- Clamps a thrust ring that shuts the needle packing into a spray gun's body.
- Datum: the ring's front face, distances forward, toward the tip.
- Ring: 7.3 mm outside, 3.4 mm bore, resting on a shoulder of the body.
- Hole: M8x0.5 from 0 to 2.2 mm, opening into an 8.2 mm paint chamber. The last threads by the ring may be incomplete.
- A 2 mm needle runs through the middle and moves 1 mm; paint must reach the packing round it.
- A 2 mm paint port opens in the chamber wall, centred at 3.2 mm; reach no further than 3 mm.
- Fitted from the front through an 11 mm bore, before the needle is in, at about 1 N m.
- Paint pressure pushes the ring onto its shoulder, away from the screw.
- Paint and solvents to 80 °C; 1,000 a year.

Only the clamping force loads this screw, so it can be short: 2.6 mm, in stainless 303, turned, threaded, slotted and passivated.

About 1.4 mm of full thread engages, nearly three turns. At 1 N m the clamp is roughly 1 / (0.2 × 0.008) = 625 N, which shears the thread at about 38 MPa.

The nose is 7.3 mm across and 0.45 mm long. It is narrower than the hole's 7.5 mm core, so it reaches the ring past incomplete threads.

A 4 mm bore leaves 1 mm all round the needle for paint. The slot across the front is 1 mm wide, a stock saw's width, and 1 mm deep. An ordinary blade drives it while the needle is still out.

The model, in CadQuery:

```python
"""Packing screw. Z runs rearward from the slotted front end; the brief's datum, the ring's front face, is at Z = 2.6."""

import cadquery as cq

BREAK = 0.3
PACK_D = 8
SLOT_W = 1
THRUST_D = 7.3
PACK_SCREW_L, PACK_SCREW_BORE, PACK_SLOT_L, PACK_NOSE_L = 2.6, 4, 1, 0.45


def section(*points):
    """Half a section through the Z axis, from (diameter, z) points."""
    return cq.Workplane("XZ").polyline([(d / 2, z) for d, z in points]).close()


PACK_NOSE = [(THRUST_D, PACK_SCREW_L), (THRUST_D, PACK_SCREW_L - PACK_NOSE_L), (PACK_D, PACK_SCREW_L - PACK_NOSE_L - (PACK_D - THRUST_D) / 2)]

# It clamps the thrust ring on the body's shoulder, at about 1 N m, before the needle goes in
screw = (
    section((PACK_SCREW_BORE, 0), (PACK_SCREW_BORE, PACK_SCREW_L), *PACK_NOSE, (PACK_D, BREAK), (PACK_D - 2 * BREAK, 0))
    .revolve(360, (0, 0, 0), (0, 1, 0))
    .cut(cq.Workplane("XY").box(2 * PACK_D, SLOT_W, PACK_SLOT_L, centered=(True, True, False)))
)

result = screw
```
